A linear servo is held in a printed body by the eye at its back, with an M2 screw through the eye. The eye is far too big for the screw, so something has to fill it.

From the eye's centre, Z along the screw:
- eye bore 4.25, 8 wide (z = ±4), 9 outside;
- the body supports the stack at z = −4.1, on the face of the screw's M2 insert (3 outside, in a hole 3.6 wide at its mouth), and clamps it from above at z = 5.5, with a post 7.8 wide;
- pull on the servo is 29 N in normal use and 116 N if it jams, and goes through the eye;
- push must not: the servo's housing bears on the body after moving back 0.1 mm, and it has to get there first;
- the eye mustn't be clamped.

Sixty a year, dry, 10 to 35 °C.

The clamp force should run through this piece and leave the eye free. So the shank is 8.1 mm long in an 8 mm eye, and a flange 7 mm across and 1.5 mm thick fills the space up to the post.

Play decides the diameters. The shank is 4.15 mm in a 4.25 mm bore, 0.05 mm a side, and the hole is 2.4 mm on a 2 mm screw, 0.2 mm a side. Together that is 0.25 mm, more than the 0.1 mm the housing needs to seat, so it seats before the screw takes the push. But the clamped bushing leaves only the 0.05 mm at the eye free and has to slip for the rest, and until it slips the push goes through the eye. So push the servo back until its housing bears on the body, and hold it there while the screw is tightened. A jammed pull may drag the bushing forward again, and the next push then has to slip it back.

A jammed pull gives 116 / (2 × 8.1) = 7.2 MPa on the bore, which acetal carries easily. It also turns cleanly: the piece is turned, drilled and parted from rod in one chucking. A 0.4 mm chamfer leads the shank into the eye.

The chamfer leaves the shank's end 3.35 mm across, narrower than the mouth round the insert, so it stands on the insert alone: a ring from 2.4 to 3 mm, 2.5 mm². Acetal yields there at about 65 MPa, or 165 N, which an M2 screw reaches at about 0.07 N m. Tighten it to 0.04 N m, which gives about 100 N and 39 MPa.

The part in CadQuery (millimetres):

```python
"""Bushing. z = 0 is the flange's underside, 4 mm above the eye's centre; the shank points to -Z."""

import cadquery as cq

LEAD_IN = 0.4
SCREW_HOLE_D = 2.4
EYE_WIDTH = 8
SERVO_PLAY = 0.1
BUSHING_D, BUSHING_BORE, BUSHING_FLANGE_D, BUSHING_FLANGE = 4.15, SCREW_HOLE_D, 7, 1.5  # loose on its screw, so that the housing seats first
BUSHING_LENGTH = EYE_WIDTH + SERVO_PLAY  # the screw clamps the bushing and leaves the eye free

bushing = (
    cq.Workplane("XY")
    .circle(BUSHING_FLANGE_D / 2)
    .extrude(BUSHING_FLANGE)
    .faces("<Z")
    .workplane()
    .circle(BUSHING_D / 2)
    .extrude(BUSHING_LENGTH)
    .faces("<Z")
    .edges()
    .chamfer(LEAD_IN)
    .faces("<Z")
    .workplane()
    .hole(BUSHING_BORE)
)

result = bushing
```
